At the tip of a drone's arm a 3 mm motor plate lies on top of a thin box tube and has to be held down from inside. Design the piece in the tube that the screws pull on.

Datum: rotor axis, x outward along the arm.

- Tube: 30 wide, 40 high, 1.2 mm wall, ending at x = 12.
- Two M4 × 10 button screws come down through plate and roof at x = -66 and x = -53.
- One motor screw, M4 × 16 with a 7 mm head, comes up from inside the tube at x = -20, through roof and plate. It needs at least 5 mm of thread in the motor.
- Three 3.5 mm motor leads run beneath; keep the lower 25 mm of the tube's inside free.
- Thrust of 130 N pulls the plate up at x = 0. The plate's heel is at x = -73.
- Vibration, and some damp. 120 a year.

A 1.2 mm roof holds fewer than two turns of M4 thread, so the thread has to be in something thicker. I use a length of 20 × 6 mm flat bar in 6061-T6, sawn to 63 mm, then drilled and tapped in a jig.

Six millimetres suits both screw lengths. The M4 × 10 screws pass 4.2 mm of plate and roof and leave 5.8 mm in the bar, about eight turns. The M4 × 16 passes 10.2 mm and leaves 5.8 mm for the motor. Its hole is a plain 4.5 mm, since it only bears on the bar.

If that screw alone held the plate against its heel, it would pull with 130 × 73 / 53 = 180 N, which the bar spreads along the roof. The bar runs from x = -73 to x = -10, past all three screws, and leaves 31.6 mm of height below it for the leads, or 27.6 mm under the motor screw's 4 mm high head. All three screws go in with threadlocker, since plain threads in aluminium would shake loose here.

The part in build123d (millimetres):

```python
"""Nut bar. Lies inside the arm's tip; the motor plate is screwed to it through the tube's wall."""

from build123d import *

MOUNT_SCREWS = (-66, -53)  # from the rotor's axis
NUT_BAR_W, NUT_BAR_T, NUT_BAR_ENDS = 20, 6, (-73, -10)
MOTOR_PCD = 40
M4_HOLE = 4.5
TOP = (Align.CENTER, Align.CENTER, Align.MAX)

with BuildPart() as bar:
    with Locations((sum(NUT_BAR_ENDS) / 2, 0)):
        Box(NUT_BAR_ENDS[1] - NUT_BAR_ENDS[0], NUT_BAR_W, NUT_BAR_T, align=TOP)
    with Locations(*[(x, 0) for x in MOUNT_SCREWS]):
        Hole(4 / 2)
    with Locations((-MOTOR_PCD / 2, 0)):
        Hole(M4_HOLE / 2)

result = bar.part
```
